A sealed motor housing hangs under a deck, and its electrical connector must sit above it. Your part is the passage between the two.

The housing is a 316 tube, Ø205 with a 3 mm wall, with a Ø24 hole in its crown. The connector has an M20 × 1.5 stud 20 long, and seals with its shoulder on whatever face you give it. That face must stand clear of a plate whose top is 71.5 above the crown. Deck and plate have Ø46 holes in line, and the housing goes in from below with the connector already on. Two leads, 8 and 3 mm thick, run through side by side. It works at 50 m in the sea, so 5 bar, and a leak drowns the motor. 40 a year.

Every joint is a possible leak, so this is one turned piece of 316, welded to the tube, with the connector sealing directly on its top.

It stands 72.5 high, which puts the sealing face 1 mm above the plate. Face and thread are at the same end. At Ø32 the wall outside the M20 thread is 6 mm, and the body passes the 46 mm holes with 7 to spare all round.

The thread is 23 deep for a 20 mm stud, so the shoulder seats before the stud bottoms. Below it a 14 mm bore takes the two leads, which need 11.

At the foot a Ø23.8 spigot, 5 long, drops into the tube's hole and centres the neck for welding. The tube curves away by 1.3 mm under the neck's sides, and the weld fills that.

CAD program (CadQuery, mm):

```python
"""Neck."""

import cadquery as cq

AXLE_W = 130
DECK_W = 300
ENTRY_T = 4
HOUSING_D = 205
NECK_D, NECK_SPIGOT, NECK_TOP = 32, 24, DECK_W + ENTRY_T + 1  # the connector seals on the neck itself
PITCH = {3: 0.5, 4: 0.7, 5: 0.8, 6: 1, 8: 1.25, 10: 1.5, 12: 1.75, 14: 1.5, 16: 1.5, 20: 1.5, 22: 1.5, 24: 2, 30: 2, 32: 1.5, 33: 2, 42: 2}


def cut_threads(body, places, m, depth):
    """Blind tapped holes; the tap drill goes three pitches deeper."""
    top = body.faces(">Z").workplane(origin=(0, 0, 0))
    thread = top.pushPoints(places).circle(m / 2).extrude(-depth, combine=False)
    drill = top.pushPoints(places).circle((m - PITCH[m]) / 2).extrude(-depth - 3 * PITCH[m], combine=False)
    return body.cut(thread).cut(drill)


NECK_H = NECK_TOP - AXLE_W - HOUSING_D / 2

spigot = cq.Workplane("XY").circle(NECK_SPIGOT / 2 - 0.1).extrude(-5).faces("<Z").edges().chamfer(1)
bore = cq.Workplane("XY", origin=(0, 0, -5)).circle(7).extrude(NECK_H + 5)

part = (
    cq.Workplane("XY")
    .circle(NECK_D / 2)
    .extrude(NECK_H)
    .faces(">Z")
    .edges()
    .chamfer(1)
    .union(spigot)
    .cut(bore)
)
part = cut_threads(part, [(0, 0)], 20, 23)

result = part
```
